Design a strap that clamps a robot's cable harness to an upright steel plate. There are four on each robot, 6,000 a year.

The harness is two soft bundles, each Ø52 with its rubber tape. They lie one above the other with centres 36 mm apart, so they are pressed together. The plate's face touches both. It has two M4 threads midway across its width, 36 mm below the lower bundle's centre and 36 mm above the upper one's. The plate is 50 mm wide, measured along the harness, and its flat face ends 41 mm below the lower centre and 43 mm above the upper.

The harness is already in place when the strap goes on, and fitters take it off to change a cable. The bundles must not slip lengthwise as the arm moves. Coolant can reach it.

The harness cannot be threaded through a closed ring, so the strap is an open hat that goes on from the side, with a tab at each end for one M4 screw. Two bundles pressed to 36 mm centres measure 36 + 52 = 88 mm by 52. The hat is exactly that inside: once the tabs meet the plate, the grip is right and cannot be overdone.

I use 2 mm S235, 40 mm wide. The width spreads the pressure over the rubber and stays within the 50 mm plate. Four square bends with a 2 mm inside radius form the hat, and none of its inner corners digs into the round bundles. Its two long edges do press into the rubber, and left square from the laser they could cut the tape and the fitters' hands, so they are rounded to 0.5 mm on both faces of the sheet.

It is laser-cut, deburred and rounded along its edges while it is still flat, and bent on a brake, with 4.5 mm holes drilled in a jig so that the pair matches the threads. Zinc plating resists coolant and survives being taken off, where paint would chip under the screw heads.

CAD program (CadQuery, mm):

```python
"""Saddle. The bundles run along z, with their centres on x = 0 at y = 49 and 85; y points up, and the plate's face is x = 26."""

import cadquery as cq

THIN = 2
BUNDLE_D = 52
BUNDLES = (49, 85)
SADDLE_WIDTH = 40
SADDLE_EDGE = 0.5  # radius of the long edges, for the rubber and the fitters' hands
CLAMP_LEG = BUNDLE_D / 2
CLAMP_REACH = 128
SADDLE_HOLES = (13, 121)
CLEARANCE = {3: 3.4, 4: 4.5, 5: 5.5, 6: 6.6, 8: 9, 10: 11, 12: 13.5, 16: 17.5, 20: 22}

BOTTOM = BUNDLES[0] - CLAMP_LEG
TOP = BUNDLES[1] + CLAMP_LEG

# corners of the bent sheet; the inside radius is one thickness
INSIDE = [
    (CLAMP_LEG - THIN, BOTTOM - THIN),
    (-CLAMP_LEG, BOTTOM),
    (-CLAMP_LEG, TOP),
    (CLAMP_LEG - THIN, TOP + THIN),
]
OUTSIDE = [
    (CLAMP_LEG, BOTTOM),
    (-CLAMP_LEG - THIN, BOTTOM - THIN),
    (-CLAMP_LEG - THIN, TOP + THIN),
    (CLAMP_LEG, TOP),
]


def along_z(corners):
    """A test for the edges that run along z through the corners."""
    return lambda e: (round(e.Center().x, 3), round(e.Center().y, 3)) in corners


part = (
    cq.Workplane("XY")
    .polyline([
        (CLAMP_LEG, SADDLE_HOLES[0] - 6),
        OUTSIDE[0],
        INSIDE[1],
        INSIDE[2],
        OUTSIDE[3],
        (CLAMP_LEG, CLAMP_REACH),
        (CLAMP_LEG - THIN, CLAMP_REACH),
        INSIDE[3],
        OUTSIDE[2],
        OUTSIDE[1],
        INSIDE[0],
        (CLAMP_LEG - THIN, SADDLE_HOLES[0] - 6),
    ])
    .close()
    .extrude(SADDLE_WIDTH / 2, both=True)
)
part = part.edges("|Z").filter(along_z(OUTSIDE)).fillet(2 * THIN)
part = part.edges("|Z").filter(along_z(INSIDE)).fillet(THIN)
part = part.faces("<Z or >Z").edges().fillet(SADDLE_EDGE)

screw_holes = (
    cq.Workplane("YZ", origin=(CLAMP_LEG - THIN - 0.5, 0, 0))
    .pushPoints([(y, 0) for y in SADDLE_HOLES])
    .circle(CLEARANCE[4] / 2)
    .extrude(THIN + 1.5)
)

result = part.cut(screw_holes)
```
